Each corner of a winding machine's base needs an upright that holds a steel cap, and with it the bed, 575 mm above a 6 mm mild steel floor plate; 400 are needed a year. The cap is 58 mm square and is faced only after the base is joined, steel rails 60 mm square butt against the upright's sides in its lowest and highest 60 mm, and the M16 stud of a levelling foot comes 25 mm up through the floor plate on its axis. Corner posts stand 35 mm from that axis on the two outer sides, and if the machine, at its limit of 750 kg, rocks on two opposite feet, one upright bears 3.7 kN.

The upright joins steel rails, a plate and a cap, so I make it of S235 square tube, sawn to 575 mm, welded in, and painted with the finished base. A tube of 60 x 60 mm is as wide as the rails, so their sides lie flush with it. Its corners are rounded to 6 mm, which leaves flats of 48 mm: the rails' side walls end over the roundings, and the weld there has to fill a gap that opens from 0.3 to 6 mm. The tube's outer faces lie 30 mm from the axis, 5 mm short of the corner posts.

The wall is 4 mm, which leaves 52 mm inside, so the foot's 16 mm stud has 18 mm of room all round. A solid bar would need a hole for it. Load doesn't set the wall: 750 x 9.81 / 2 = 3,680 N on about 868 mm² is 4 N/mm².

The ends stay as sawn. The cap is faced after welding, and that takes out small errors in the leg's length.

CAD program (build123d, mm):

```python
"""Base leg."""

from functools import cache
from build123d import *

UP = (0, 0, 1)
RIGHT = (1, 0, 0)
BACK = (0, 1, 0)
CUT = Mode.SUBTRACT
FLOOR_Z = 115
TUBE = 60
TUBE_WALL = 4
TUBE_R = 6
PAD_T = 15
BED_Z = 735
BED_T = 30
TUBE_TOP = BED_Z - BED_T - PAD_T
STEEL = "mild steel S235"
GREY = "#c9cbcc paint"


def rectangle(u0, u1, v0, v1, r=0):
    return [(u0, v0, r), (u1, v0, r), (u1, v1, r), (u0, v1, r)]


def centred(w, h, r=0, u=0, v=0):
    return rectangle(u - w / 2, u + w / 2, v - h / 2, v + h / 2, r)


def outline(plane, corners):
    """A sketch through corners (u, v) or (u, v, radius)."""
    with BuildSketch(plane) as sketch:
        Polygon(*[c[:2] for c in corners], align=None)
        for u, v, r in (c for c in corners if len(c) > 2 and c[2]):
            fillet(sketch.vertices().sort_by_distance((u, v, 0))[0], r)
    return sketch.sketch


def prism(axis, corners, start, end, mode=Mode.ADD):
    """An outline drawn along x (corners in y, z), y (x, z) or z (x, y)."""
    plane, way = {"x": (Plane.YZ.offset(start), RIGHT), "y": (Plane.XZ.offset(-start), BACK), "z": (Plane.XY.offset(start), UP)}[axis]
    extrude(outline(plane, corners), amount=end - start, dir=way, mode=mode)


PIECES = {}


def listed(name, entry):
    PIECES[name] = entry
    return cache


def made(name, material, finish, **more):
    return listed(name, {"folder": name.lower().replace(" ", "_"), "material": material, "finish": finish, **more})


def square_tube(length, wall=TUBE_WALL, r=TUBE_R):
    prism("z", centred(TUBE, TUBE, r), 0, length)
    prism("z", centred(TUBE - 2 * wall, TUBE - 2 * wall, r - wall), 0, length, CUT)


@made("Base leg", STEEL, GREY)
def make_base_leg():
    with BuildPart() as part:
        square_tube(TUBE_TOP - FLOOR_Z)
    return part.part


result = make_base_leg()
```
